- The fixed left skin of a benchtop robot, beside and behind a hinged hood.
- Datum: x from the middle, y forward from the rear edge, z from the bench.
- It must be flush with the hood: side at x = 270, top at z = 450, underside at z = 24, long edges rounded to 42 mm.
- Base plate: underside at z = 28, side edge at x = 225, M4 threads at x = 212, y = 55, 275 and 475.
- Hood: rear edge at y = 221, lower edge at z = 100.5. It needs a 3 mm seam behind it to swing.
- A waste outlet's rim fills the hood's corner, from y = 221 to 327 and z = 100.5 to 166.
- Front fascia: edge at y = 567 at the hood's foot, leaning back 11.6 degrees toward the bench.
- Top panel: edge at x = 175.
- Rear panel: screwed to two bosses that are bonded inside the skin near its rear edge, at z = 120 and 370.
- Feet: 25.4 mm across, at x = 210, y = 120 and 537.
- Knocks and wiping; 300 a year.

The skin bends only about one direction, front to back, so it unrolls to a flat sheet. At 300 a year I rout it from 4 mm ABS, bend it hot over a form and paint it. A laser would melt the edges, and ABS gives off hydrogen cyanide under it. A mould this size would not be worth its tool.

The sheet wraps from under the base, up the side and over the top to x = 175.5, half a millimetre from the top panel. Four millimetres is also the step between skin and base, so the bottom flange lies flat on the plate. It reaches in to x = 198 and has three M4 holes at x = 212.

Seen from the side it is an L: low under the hood, full height behind it. The inner corner has only a 4 mm radius, because the waste outlet's rim sits right in it and a large sweep would run into the rim. A notch 28 mm wide clears the rear foot; the front foot's notch runs out to the fascia.

The model, in FreeCAD:

```python
"""Left cover. Here y runs backward from the machine's middle, so the brief's y is 315 minus this one; the left side has negative x, and z is the brief's."""

import math
import FreeCAD as App
import Part
from FreeCAD import Vector

CLEAR = {2: 2.4, 2.5: 2.9, 3: 3.4, 4: 4.5, 5: 5.5, 6: 6.6}
HALF, TOP, UNDER, FRONT, REAR, CORNER, WALL = 270, 450, 24, -315, 315, 42, 4
SILL_Z = 99.5
COVER_FRONT = 97
CHUTE_SEAM_R = 8
HATCH_HALF, FLANGE_X, COVER_GAP = 175, 198, 0.5
FASCIA_Y = -252
FASCIA_LEAN = 11.6
FOOT_D = 25.4
FOOT_X = 210
FOOT_YS = (-222, 195)
BASE_Z = UNDER + WALL
COVER_YS, COVER_X = (-160, 40, 260), 212

BEND_X = CORNER - HALF  # axes of the two bends
LOW_Z, HIGH_Z = UNDER + CORNER, TOP - CORNER


def brick(x, y, z):
    """A block between three spans."""
    return Part.makeBox(x[1] - x[0], y[1] - y[0], z[1] - z[0], Vector(x[0], y[0], z[0]))


def bend(z, up, front):
    """A quarter bend of the wall about the axis at height z, from front to the rear."""
    def at(r, degrees):
        a = math.radians(degrees)
        return Vector(BEND_X - r * math.cos(a), front, z + up * r * math.sin(a))

    outer, inner = CORNER, CORNER - WALL
    wire = Part.Wire([
        Part.Arc(at(outer, 0), at(outer, 45), at(outer, 90)).toShape(),
        Part.LineSegment(at(outer, 90), at(inner, 90)).toShape(),
        Part.Arc(at(inner, 90), at(inner, 45), at(inner, 0)).toShape(),
        Part.LineSegment(at(inner, 0), at(outer, 0)).toShape(),
    ])
    return Part.Face(wire).extrude(Vector(0, REAR - front, 0))


def fascia_seam(z):
    return FASCIA_Y + (SILL_Z - z) * math.tan(math.radians(FASCIA_LEAN))


def seam_curve(r):
    """The fascia seam around the lower bend, carried square to the wall to radius r."""
    centre = Vector(BEND_X, fascia_seam(LOW_Z) + 0.3, LOW_Z)
    low = Vector(BEND_X, fascia_seam(UNDER) + 0.3, LOW_Z - r)
    side = Vector(BEND_X - r, centre.y, LOW_Z)
    return Part.Ellipse(low, side, centre).toShape(-0.1, math.pi / 2 + 0.1)


seam_r = CHUTE_SEAM_R - 4

# side wall
def on_side(y, z):
    return Vector(-HALF, y, z)


k = seam_r * math.sqrt(0.5)
seam_start = on_side(COVER_FRONT - seam_r, SILL_Z)
seam_mid = on_side(COVER_FRONT - seam_r + k, SILL_Z + seam_r - k)
seam_end = on_side(COVER_FRONT, SILL_Z + seam_r)
rim = Part.makePolygon([
    seam_end,
    on_side(COVER_FRONT, HIGH_Z),
    on_side(REAR, HIGH_Z),
    on_side(REAR, LOW_Z),
    on_side(fascia_seam(LOW_Z) + 0.3, LOW_Z),
    on_side(fascia_seam(SILL_Z) + 0.3, SILL_Z),
    seam_start,
])
seam_arc = Part.Arc(seam_start, seam_mid, seam_end).toShape()
side = Part.Face(Part.Wire(rim.Edges + [seam_arc])).extrude(Vector(WALL, 0, 0))

# top and bottom flanges
top = brick((BEND_X, -HATCH_HALF - COVER_GAP), (COVER_FRONT, REAR), (TOP - WALL, TOP))
bottom = brick((BEND_X, -FLANGE_X), (fascia_seam(UNDER) + 0.3, REAR), (UNDER, BASE_Z))

# bends; the cut edge of the lower one stands square to the wall
upper_bend = bend(HIGH_Z, 1, COVER_FRONT)
seam = Part.makeRuledSurface(seam_curve(CORNER - WALL - 4), seam_curve(CORNER + 4))
lower_bend = bend(LOW_Z, -1, FASCIA_Y).cut(seam.extrude(Vector(0, -40, 0)))

part = side.multiFuse([top, bottom, upper_bend, lower_bend]).removeSplitter()

# notches for the feet
reach = FOOT_X + FOOT_D / 2 + 1
cutters = []
for y in ((FRONT, FOOT_YS[0] + 14), (FOOT_YS[1] - 14, FOOT_YS[1] + 14)):
    notch = brick((-reach, 0), y, (0, BASE_Z + 1))
    uprights = [e for e in notch.Edges if e.BoundBox.ZLength > BASE_Z]
    cutters.append(notch.makeFillet(6, uprights))

# screw holes
for y in COVER_YS:
    cutters.append(Part.makeCylinder(CLEAR[4] / 2, WALL + 2, Vector(-COVER_X, y, UNDER - 1)))

for cutter in cutters:
    part = part.cut(cutter)

result = part.removeSplitter()
Part.show(result)
```
